- Front wall of the steel box that encloses a rockbreaker's hammer. The hammer's cell lies behind it on a 20 mm rubber pad.
- Datum: the top of the box's mounting flange, depth 0, on the middle line, seen from outside.
- The flange is 25 mm thick. The nose plate starts at depth 1,220 mm.
- The side plates are 210 mm apart inside, and stand forward of this wall.
- A nitrogen valve with a 27 mm hexagon sits at depth 280, on the middle line. A fitter must reach it with a socket.
- A 12 mm lock pin lies at depth 1,080, 72 mm left of the middle. It is driven out with a punch.
- Load: when the tool pries, the pad presses with about 40 kN, mostly on the lowest 300 mm, 170 mm wide.
- 60 a year; rock strikes it.

The wall is a flat plate, 1,195 x 210 mm, that fills the space between flange, nose plate and sides. As the sides stand forward of it, it is welded in the corners from outside.

Prying sets the thickness. 40 kN on 300 x 170 mm is 0.78 MPa. Welds on one side alone can't be trusted to clamp the plate's edges, so these count as hinges, 210 mm apart. On 10 mm plate that gives 3 × 0.78 × 210² / (4 × 10²) = 258 MPa. Structural steel S355 yields at 355 MPa, about 1.4 times that, which leaves something for blows from rock.

Two holes save opening the box. One of 60 mm, at depth 280, lets a socket onto the nitrogen valve's 27 mm hexagon; a rubber plug can close it. One of 22 mm, at depth 1,080, leaves 5 mm round the lock pin for the punch and for what welding shifts.

Everything is cut in one pass, with no bending or machining.

CAD program (OpenSCAD, mm):

```openscad
// Housing front. The origin is the middle of its inner face: x points up to the flange, y to the left as seen from outside, z outward.

$fn = 96;

ACCESS_D = 60;
FLANGE_T = 25;
HOUSING_L = 1250;
HOUSING_IN = 105;
HOUSING_WALL = 10;
NOSE_T = 30;
RETAINER_AT = 1080;
STOP_PIN_Y = 72;
PUNCH_HOLE = 22;
CHARGE_AT = 280;

WALL_L = HOUSING_L - NOSE_T - FLANGE_T;

middle = FLANGE_T + WALL_L / 2;
holes = [[ACCESS_D, [middle - CHARGE_AT, 0]], [PUNCH_HOLE, [middle - RETAINER_AT, STOP_PIN_Y]]];  // to the charging valve and the stop pin

// A flat piece on z = 0. holes: [diameter, centre].
module plate(size, thickness, holes = []) {
    linear_extrude(thickness)
        difference() {
            square(size, center = true);
            for (hole = holes)
                translate(hole[1])
                    circle(d = hole[0]);
        }
}

plate([WALL_L, 2 * HOUSING_IN], HOUSING_WALL, holes);
```
